- For hoisting a welded boom of about 430 kg by a single shackle during assembly and repair.
- It stands on the boom's curved back, outside radius 350, above the centre of gravity.
- Pipes of 20 run over the back on both sides of it, their centres 23 above the plate. Those nearest lie 18 and 74 from the boom's middle.
- Shackle: 22 pin, about 46 across its eyes. It must not press on the pipes.
- Take twice the weight for jerks: 8.4 kN.
- Stays on the boom for life, outdoors. 40 a year.

Pipes fix both the place and the height. Between them 36 mm is free, from 28 to 64 off the middle, so a 20 plate fits with about 8 at each side. It stands 46.5 off the middle, and the boom will hang slightly tilted.

The pipes' tops are 33 above the back. With the hole's centre at 60, a loaded 22 pin rides at 67 and the shackle's eyes stay about 11 above the pipes. Slack, the pin can drop to 53, which would put the eyes 3 below the pipes' tops: the shackle then lies on the pipes with its own weight. So the eye as drawn misses the brief. The hole's centre must go up from 60 to 70: the slack pin then stops at 63, and the eyes of an upright shackle stay 7 above the pipes. Tipped over, its bow can still reach them, so hold it up until the sling is taut and take it off after each lift, or it will rub the paint through.

The piece is laser-cut from S355 with a 36 hole in an R40 head. Beside the hole 44 × 20 carries 8.4 kN, only 10 MPa; handling and the weld set the size, not strength. Its foot follows the bend over 30°, a weld 183 long on each side, and ends in 12 high toes that leave a face to weld round.

The part in build123d (millimetres):

```python
"""Lifting eye. It stands between the pipes, over the boom's centre of gravity. The bend's centre is its origin."""

import math
from build123d import *

ROOT = 0.1  # fit-up gap where a cut edge meets a bent or round face
LIFTING_HOLE_D = 36
LUG_T = 20
BACK_R = 350
TOE = 12
BOOM_EYE_H = 60
BOOM_EYE_R = 40
BOOM_EYE_ACROSS = 30


def polar(length, angle):
    return Vector(length * math.cos(math.radians(angle)), length * math.sin(math.radians(angle)))


def bearing(way):
    return math.degrees(math.atan2(way.Y, way.X))


def belt(*wheels):
    """A sketch wrapped counter-clockwise round (centre, radius); a negative radius is a hollow, 0 a sharp corner."""
    runs = []
    for (a, ra), (b, rb) in zip(wheels, wheels[1:] + wheels[:1]):
        out = bearing(b - a) - math.degrees(math.acos((ra - rb) / (b - a).length))
        runs.append((a + polar(ra, out), b + polar(rb, out), out))
    with BuildSketch() as sketch:
        with BuildLine():
            for (centre, radius), (_, arrive, before), (leave, end, after) in zip(wheels, runs[-1:] + runs, runs):
                if radius:
                    wrap = (after - before) % 360 if radius > 0 else -((before - after) % 360)
                    ThreePointArc(arrive, centre + polar(radius, before + wrap / 2), leave)
                Line(leave, end)
        make_face()
    return sketch.sketch


ORIGIN = Vector(0, 0)

eye = Vector(BACK_R + BOOM_EYE_H, 0)
before, after = (polar(BACK_R + TOE, side * BOOM_EYE_ACROSS / 2) for side in (-1, 1))
with BuildPart() as lug:
    with BuildSketch():
        add(belt((ORIGIN, 0), (before, 0), (eye, BOOM_EYE_R), (after, 0)))
        Circle(BACK_R + ROOT, mode=Mode.SUBTRACT)
        with Locations(eye):
            Circle(LIFTING_HOLE_D / 2, mode=Mode.SUBTRACT)
    extrude(amount=LUG_T)

result = lug.part
```
